This part carries the finger grip of the handle that unlatches an SFP module and then pulls it out. Millimetres: x forward from the cage stop, y from the centre, z from the label face.

- Turns about x 5.4, z 8.4 in 0.95-wide slots between lugs at y ±3.15 to ±4.75, on a surface at z 8.0.
- Swings about 85° forward and must then have lifted the latch lever's underside to z 10 near x 5.5. At rest the lever leaves it room up to z 9.2.
- A rib 3.8 wide, x 5.0 to 5.8, z up to 8.8, stands under the lever and can centre it.
- Nose: 13.75 wide, front at x 7.2. The ports' openings reach y ±5.9 and stay free.
- A plastic grip, centred at x 4.2, z -1.15, goes on it and springs 0.23 to snap shut.
- Shut, it stays within x 10.
- Finger force under 10 N; 200,000 a year.

A loop of round wire can be axle, crank, arms and crossbar at once, formed on a CNC bender with no tool of its own. I use 0.8 stainless spring wire, since the arms have to spring when the grip snaps shut.

The lift sets the crank. The wire's top must reach z 10 from an axis at 8.4, so its centre rises 1.2, and that is the throw. The crank's legs slant inward past the rib, which centres the loop.

The arms run at y ±6.4. Their inner sides at 6.0 clear the port openings, and the outside width of 13.6 stays within the nose. They pass the nose's front at x 8.2, so the wire reaches 8.6, then turn back under the label side.

Every bend has the same 1.2 centreline radius. The two ends meet with a 0.4 gap at y 2.5 on the crossbar, away from the middle, where the grip can cover and join them.

The part in CadQuery (millimetres):

```python
"""Bail."""

import cadquery as cq

NOSE_BELLY = 8.0
WIRE, BAIL_Y = 0.8, 6.4
WIRE_R = 1.5 * WIRE  # the least that spring wire bears
AXLE_X, AXLE_Z = 5.4, NOSE_BELLY + WIRE / 2
ELBOW_X, ELBOW_Z, GRIP_X, GRIP_Z = 8.2, -0.1, 4.2, -1.15
THROW, CRANK_PIN_Y, CRANK_FOOT_Y = 1.2, 1.95, 2.8
WIRE_JOINT, WIRE_GAP = 2.5, 0.4  # the wire's ends meet inside the grip, where it bends little
BOTH_SIDES = (1, -1)


def bail_path():
    """Corners of the wire's middle line; its ends meet inside the grip."""
    half = [(GRIP_X, BAIL_Y, GRIP_Z), (ELBOW_X, BAIL_Y, ELBOW_Z), (ELBOW_X, BAIL_Y, AXLE_Z),
            (AXLE_X, BAIL_Y, AXLE_Z), (AXLE_X, CRANK_FOOT_Y, AXLE_Z), (AXLE_X + THROW, CRANK_PIN_Y, AXLE_Z)]
    start, end = [(GRIP_X, WIRE_JOINT + s * WIRE_GAP / 2, GRIP_Z) for s in BOTH_SIDES]
    return [start, *half, *[(x, -y, z) for x, y, z in half[::-1]], end]


points = bail_path()
path = cq.Wire.makePolygon([cq.Vector(*p) for p in points]).fillet(WIRE_R)

result = cq.Workplane("XZ", origin=points[0]).circle(WIRE / 2).sweep(path)
```
